Two identical gears, 400,000 a year, carry the drive of a robot vacuum round a right angle at 1:1, from an upright spindle to the wheel axle, at about 110 rpm and up to 40 mN m, when a slip clutch lets go. With the point where the two axes cross as datum, each shaft has a shoulder of 4.2 mm at 3.4 mm, then a seat of 3.2 mm, its knurl standing 0.05 mm proud, that ends at 6.55 mm; the greased housing's walls stand 7.15 mm out along the spindle, and 7.2 mm out along the axle and to the sides.

Acetal is tough and slippery, though against itself it relies on the grease. Moulding gives finished teeth at no extra cost per piece.

Sixteen teeth on a 45 degree cone run from 3.4 to 5 mm from the apex, with a pitch diameter of 10 mm at the large end. At 40 mN m and a mean radius of 4.2 mm, one tooth carries 9.5 N. With 2.26 mm of face and a mean module of 0.525, that is 9.5/(2.26 x 0.525 x 0.33) = 24 MPa, well below acetal's yield of about 60.

The teeth run on straight behind the cone to 6.2 mm, which ties their roots together and lengthens the grip on the shaft. The 3.18 mm bore presses on the knurl until the gear meets the shoulder, and that sets the mesh. A 5.8 mm hub ends at 7.05 mm and takes the thrust, so the teeth never rub on the wall.

The part in CadQuery (millimetres):

```python
"""Mitre gear."""

from math import acos, asin, atan, cos, degrees, pi, radians, sin, tan
import cadquery as cq


def polar(radius, angle):
    return radius * cos(radians(angle)), radius * sin(radians(angle))


SEAT_D = 3.2
PRESS = 0.02
MITRE_TEETH, MITRE_TOE, MITRE_HEEL, MITRE_BACK, MITRE_HUB = 16, 3.4, 5, 6.2, 7.05  # from the cones' apex; module 0.625 at the heel
PRESSURE = radians(20)
BACKLASH = 0.07


def shaft_bore(d, z0, z1, lead=0.25):
    """A bore along z with a lead-in at both ends."""
    profile = [(0, z0), (d / 2 + lead, z0), (d / 2, z0 + lead), (d / 2, z1 - lead), (d / 2 + lead, z1), (0, z1)]
    return cq.Workplane("XZ").polyline(profile).close().revolve(360, (0, 0, 0), (0, 1, 0))


def toothed(teeth, flank, z):
    """A gear's outline from one flank: (radius, half the tooth's angle) at root, base circle, pitch circle and tip."""
    outline = cq.Workplane("XY", origin=(0, 0, z))
    for k in range(teeth):
        middle = 360 * k / teeth
        rising, falling = ([polar(r, middle + side * degrees(half)) for r, half in flank] for side in (-1, 1))
        root, base, pitch, tip = rising
        outline = outline.lineTo(*root) if k else outline.moveTo(*root)
        outline = outline.lineTo(*base).threePointArc(pitch, tip)
        root, base, pitch, tip = falling
        outline = outline.lineTo(*tip).threePointArc(pitch, base).lineTo(*root)
    return outline.close()


def mitre_teeth(z):
    """Spherical involute teeth on a 45 degree cone, cut square to the axis at z from the apex."""
    cone, module = pi / 4, 2 * sin(pi / 4) / MITRE_TEETH
    base = asin(sin(cone) * cos(PRESSURE))
    roll = lambda a: acos(min(cos(a) / cos(base), 1)) / sin(base) - acos(min(tan(base) / tan(a), 1))
    half = lambda a: pi / (2 * MITRE_TEETH) - BACKLASH / (2 * MITRE_HEEL) + roll(cone) - roll(max(a, base))
    flank = [(z * tan(a), half(a)) for a in (cone - atan(1.25 * module), base, cone, cone + atan(module))]
    return toothed(MITRE_TEETH, flank, z)


def make_mitre_gear():
    teeth = cq.Solid.makeLoft([mitre_teeth(z).val() for z in (MITRE_TOE, MITRE_HEEL)], True)
    back = mitre_teeth(MITRE_HEEL).extrude(MITRE_BACK - MITRE_HEEL)
    hub = cq.Workplane("XY", origin=(0, 0, MITRE_BACK)).circle(5.8 / 2).extrude(MITRE_HUB - MITRE_BACK)
    return (
        cq.Workplane(obj=teeth)
        .union(back)
        .union(hub)
        .cut(shaft_bore(SEAT_D - PRESS, MITRE_TOE, MITRE_HUB, 0.2))
    )


result = make_mitre_gear()
```
